Design the second driven wheel of a servo gearbox. It turns round a fixed post and drives a pinion pressed into it above the post.

Heights are from the deck, distances from the wheel's axis.
- Driver: 11 teeth, module 0.3, 20°, +0.4 shift, hardened, 9.0 mm away, teeth free from 1.25 to 3.3 mm. Ratio 4.45:1.
- The wheel below the driver has its top at 1.25 mm.
- Two screw heads, 3.2 mm across, lie under the wheel 5.5 mm from its axis, with their tops at 1.3 mm.
- Post: 7.7 mm across, top at 4.0 mm; its bush ends at 4.2 mm.
- Own pinion: 10 teeth, module 0.4, +0.4 shift, turned to 4.32 mm across, starting at 4.25 mm.
- On the driver's axis, a 6.4 mm gear begins at 3.35 mm and a 14.5 mm wheel at 7.8 mm.

At stall it delivers 190 mN·m; top speed is 1,050 rpm, greased. 50,000 a year.

The teeth must run low beside the post, while the pinion starts above it. That makes the wheel a bell.

49 teeth of module 0.3 give the ratio and the 9.0 mm centres, with −0.4 shift. The 1.3 mm face lies between 1.65 and 2.95 mm, 0.4 mm from the gears above and below and 0.35 mm over the screw heads.

The bell's bore is 8.2 mm, 0.25 mm clear of the post all round, and 2.7 mm deep. Its outside steps in to 9.8 mm, which passes the 6.4 mm gear by 0.9 mm. A 6.4 mm hub rises to 7.15 mm, under the large wheel. Its broached hole grips the pinion's turned-down teeth over 2.6 mm, past their lead-in.

At stall the driver pushes with about 27 N, and the flanks bear about 1,280 MPa. Alloy steel 42CrMo4, hardened through to 50 HRC, suits that. The blank is turned with the bell's mouth open, and the teeth are hobbed on the rim.

The model, in FreeCAD:

```python
"""Wheel B, the bell. Origin on its axis in the lower face, 1.65 mm above the deck; z up."""

import math
import FreeCAD as App
import Part
from FreeCAD import Vector

BOTTOM_H = 3.7
MIDDLE_H = 19.9
SEAM = 0.4


class Gear:
    def __init__(self, module, teeth, shift, angle=20):
        self.module, self.teeth, self.shift, self.angle = module, teeth, shift, angle


SHIFT, ROOT_FILLET = 0.4, 0.38  # in modules
BACKLASH = 0.012  # off each gear's teeth: 0.25 degrees at the output, and 0.7 with the play on pins and bearings


def stage(module, pinion, wheel):
    return Gear(module, pinion, SHIFT), Gear(module, wheel, -SHIFT)


def tip_d(gear):
    return gear.module * (gear.teeth + 2 + 2 * gear.shift)


def root_d(gear):
    return gear.module * (gear.teeth - 2.5 + 2 * gear.shift)


PINION_A, WHEEL_B = stage(0.3, 11, 49)
PINION_B, WHEEL_C = stage(0.4, 10, 35)
PINION_C, WHEEL_OUT = stage(0.5, 10, 33)
FACE_A = 1
FACE_B = 1.3
PRESS = 0.02
FLOAT = 0.05
GAP = 0.4  # between faces that pass each other; end float and tilt leave 0.12 at least, anywhere in the train


class Pinion:
    def __init__(self, gear, length, stub_d, stub_l):
        self.gear, self.length, self.stub_d, self.stub_l = gear, length, stub_d, stub_l


SHAFT_A = Pinion(PINION_A, FACE_A + FACE_B + 2 * GAP - FLOAT, 3.5, FACE_A)
SHAFT_B = Pinion(PINION_B, 6, 4.3, 2.9)
SHAFT_C = Pinion(PINION_C, 6.9, 5.3, 2.45)
BELL_D, BELL_H, BELL_BORE, BELL_DEPTH, HUB_D = 9.8, 3.5, 8.2, 2.7, 6.4  # the bell covers the post
BUSH_PROUD = 0.2
DECK_RISE = 1.4
MIDDLE_Z = BOTTOM_H + SEAM
DECK_Z = MIDDLE_Z + MIDDLE_H + DECK_RISE
A_Z = DECK_Z + BUSH_PROUD + FLOAT
C_Z = A_Z + SHAFT_A.length + FLOAT
C_TOP = C_Z + SHAFT_C.length
B_Z = C_TOP - SHAFT_B.length
WHEEL_B_Z = A_Z + FACE_A + GAP
WHEEL_B_H = B_Z + SHAFT_B.stub_l - WHEEL_B_Z


def polar(r, angle):
    return Vector(r * math.cos(angle), r * math.sin(angle), 0)


def arc(start, middle, end):
    return Part.Arc(start, middle, end).toShape()


def spline(points):
    curve = Part.BSplineCurve()
    curve.interpolate(points)
    return curve.toShape()


def flank(gear, thinning):
    """Radius and half angle along a tooth's side: two points of the root fillet, then the involute from its foot to the tip."""
    pressure, root, fillet_r = math.radians(gear.angle), root_d(gear) / 2, ROOT_FILLET * gear.module
    base = gear.module * gear.teeth / 2 * math.cos(pressure)
    at_base = (math.pi / 2 + 2 * gear.shift * math.tan(pressure) - thinning / gear.module) / gear.teeth + math.tan(pressure) - pressure
    first, last = (math.sqrt(max((r / base) ** 2 - 1, 0)) for r in (root + fillet_r, tip_d(gear) / 2))
    rolls = [first + (last - first) * k / 4 for k in range(5)]
    involute = [(base * math.hypot(1, roll), at_base - roll + math.atan(roll)) for roll in rolls]
    foot, wide = involute[0]
    return [(root, wide + fillet_r / root), (root + 0.3 * (foot - root), wide + 0.2 * fillet_r / root), *involute]


def toothed(gear, thinning=BACKLASH):
    """A spur gear in plan, with one tooth on +x."""
    side, step = flank(gear, thinning), 2 * math.pi / gear.teeth
    (root, wide), (tip, narrow) = side[0], side[-1]
    right, left = ([polar(r, way * half) for r, half in side] for way in (-1, 1))
    tooth = [
        arc(*right[:3]),
        spline(right[2:]),
        arc(polar(tip, -narrow), polar(tip, 0), polar(tip, narrow)),
        spline(left[2:]),
        arc(*left[:3]),
        arc(polar(root, wide), polar(root, step / 2), polar(root, step - wide)),
    ]
    edges = [edge.rotated(Vector(0, 0, 0), Vector(0, 0, 1), k * math.degrees(step)) for k in range(gear.teeth) for edge in tooth]
    return Part.Face(Part.Wire(edges))


def stub_hole(pinion, height):
    """The broached hole that grips a pinion's stub teeth on their tips and flanks."""
    teeth = toothed(pinion.gear, BACKLASH + PRESS).extrude(Vector(0, 0, height))
    return teeth.common(Part.makeCylinder(pinion.stub_d / 2, height))


wheel = toothed(WHEEL_B).extrude(Vector(0, 0, FACE_B))
bell = Part.makeCylinder(BELL_D / 2, BELL_H)
hub = Part.makeCylinder(HUB_D / 2, WHEEL_B_H)
wheel = wheel.multiFuse([bell, hub]).removeSplitter()
wheel = wheel.cut(Part.makeCylinder(BELL_BORE / 2, BELL_DEPTH))
wheel = wheel.cut(stub_hole(SHAFT_B, WHEEL_B_H))

result = wheel.removeSplitter()
Part.show(result)
```
